This is the body of an 80 mm servo motor; it joins two end brackets round the stator. Datum: front joint face and shaft axis, z rearward, y up.

- Brackets: joint faces 89.5 mm apart. Pilots 71.95 mm across in front and 70.95 behind, each 3.5 long, with O-rings.
- Four M4 screws run from bracket to bracket at (-35, 20), (-20, -35), (35, -20) and (20, 35).
- Stator: steel stack 72.1 across, from z 13.5 to 73.5. It must hold 7.16 N m when 80 K warm.
- A dowel 3 x 5 at z 17.5, in the underside, enters a notch in the stack by 1 mm.
- M6 flange screws at 45 degrees on a 90 mm circle are put in from behind.
- Stay inside the flange's 80 mm square.
- IP55. 20,000 a year.

The section is the same all along, so I extrude it in 6063-T6, saw it and bore it. The screws' bores come with the profile: eight of 4.5 mm, of which four are used.

Corner recesses let the M6 screws in. They leave sides 50 mm wide and have R6 inside corners, 37.8 mm from the axis. Over the 72 mm bore that leaves 1.8 mm of wall, and 1.7 under the shallow line scored round the body.

The bore is 0.1 mm under the stack. Heating to 150 °C opens it by about 0.2 mm, so the frame drops on. At z 73.5 it steps down to 71 mm, which stops the stack and takes the rear pilot. Both mouths have 0.5 mm leads for the O-rings.

The dowel's hole is reamed to 2.98 mm, so that the pin stays tight and sealed in hot aluminium. The outer end edges are broken by 0.3 mm.

The model, in build123d:

```python
"""Frame. Its front joint face is at z = 0; sizes named ..._AT count from the motor's flange face, 14.5 mm in front of that."""

from math import radians, tan
from build123d import *

BODY, RIB, RECESS_R, EDGE_R = 80, 50, 6, 2.5  # across flats, width of each side, radii of the corner recesses
FRAME_AT = 14.5
REAR_AT = 104
CORNER = (35, 20)  # screws in the corners of the sides
SEAM, LEAD = 0.3, 0.5  # edge break at a seam, lead-in of a bore
STOCK = 0.5  # on the radius, left in the extruded bore for boring to 71 mm
CLEAR = {2: 2.2, 2.5: 2.9, 3: 3.4, 4: 4.5}
POINT = 140  # drill point
FRAME_LENGTH = REAR_AT - FRAME_AT
SCORE_AT, SCORE_WIDTH, SCORE_DEPTH = 22.5, 0.4, 0.15
STATOR_D, REAR_PILOT_D = 72, 71
PIN = (3, 5)
PIN_AT = 32
PIN_FIT = 0.02  # its hole is reamed this much under, so that it stays tight and sealed in the hot frame
SHEETS = 120
SHEET_T = 0.5
STACK_AT = 28
STACK = SHEETS * SHEET_T


def pinwheel(x, y):
    return [(x, y), (-y, x), (-x, -y), (y, -x)]


TIE_SPOTS = pinwheel(-CORNER[0], CORNER[1])  # the four M4 screws from bracket to bracket
HOUSING_SPOTS = pinwheel(*CORNER)  # the four bores that stay empty


def body_outline(inset=0.0):
    half, side = BODY / 2 - inset, RIB / 2 - inset
    with BuildSketch() as outline:
        Rectangle(2 * half, 2 * side)
        Rectangle(2 * side, 2 * half)
        if inset < EDGE_R - 1:
            edge = EDGE_R - inset
        else:
            edge = EDGE_R
        fillet([v for v in outline.vertices() if max(abs(v.X), abs(v.Y)) > half - 1], edge)
        fillet([v for v in outline.vertices() if max(abs(v.X), abs(v.Y)) < side + 0.1], RECESS_R + inset)
    return outline.sketch


def section(points):
    """Half a section through the axis, from (radius, z) points."""
    with BuildSketch(Plane.XZ) as half:
        with BuildLine():
            Polyline(points, close=True)
        make_face()
    return half.sketch


def drilled(diameter, depth, sink=0.0):
    """A drilled hole with its point, down from z = 0; sink is the diameter of its countersink."""
    r, mouth = diameter / 2, max(sink, diameter) / 2
    top = [(mouth, 0), (r, r - mouth)] if sink else [(r, 0)]
    with BuildPart() as hole:
        revolve(section([(0, 0), *top, (r, -depth), (0, -depth - r / tan(radians(POINT / 2)))]), Axis.Z)
    return hole.part


def inside(contour):
    return section([(0, contour[0][1]), *contour, (0, contour[-1][1])])


STACK_STOP = STACK_AT + STACK - FRAME_AT
FRAME_CONTOUR = [(STATOR_D / 2 + LEAD, 0), (STATOR_D / 2, LEAD), (STATOR_D / 2, STACK_STOP), (REAR_PILOT_D / 2, STACK_STOP),
                 (REAR_PILOT_D / 2, FRAME_LENGTH - LEAD), (REAR_PILOT_D / 2 + LEAD, FRAME_LENGTH)]


def frame_profile():
    with BuildSketch() as profile:
        add(body_outline())
        Circle(REAR_PILOT_D / 2 - STOCK, mode=Mode.SUBTRACT)
        with Locations(*TIE_SPOTS, *HOUSING_SPOTS):
            Circle(CLEAR[4] / 2, mode=Mode.SUBTRACT)
    return profile.sketch


with BuildPart() as frame:
    extrude(frame_profile(), FRAME_LENGTH)
    ends = frame.faces().filter_by(Plane.XY)
    chamfer([e for f in ends for e in f.outer_wire().edges()], SEAM)
    revolve(inside(FRAME_CONTOUR), Axis.Z, mode=Mode.SUBTRACT)
    with BuildSketch(Plane.XY.offset(SCORE_AT - FRAME_AT)):
        Rectangle(2 * BODY, 2 * BODY)
        add(body_outline(SCORE_DEPTH), mode=Mode.SUBTRACT)
    extrude(amount=SCORE_WIDTH, mode=Mode.SUBTRACT)
    with Locations((0, -BODY / 2, PIN_AT - FRAME_AT)):
        add(drilled(PIN[0] - PIN_FIT, PIN[1], PIN[0] + 2 * SEAM), rotation=(90, 0, 0), mode=Mode.SUBTRACT)

result = frame.part
```
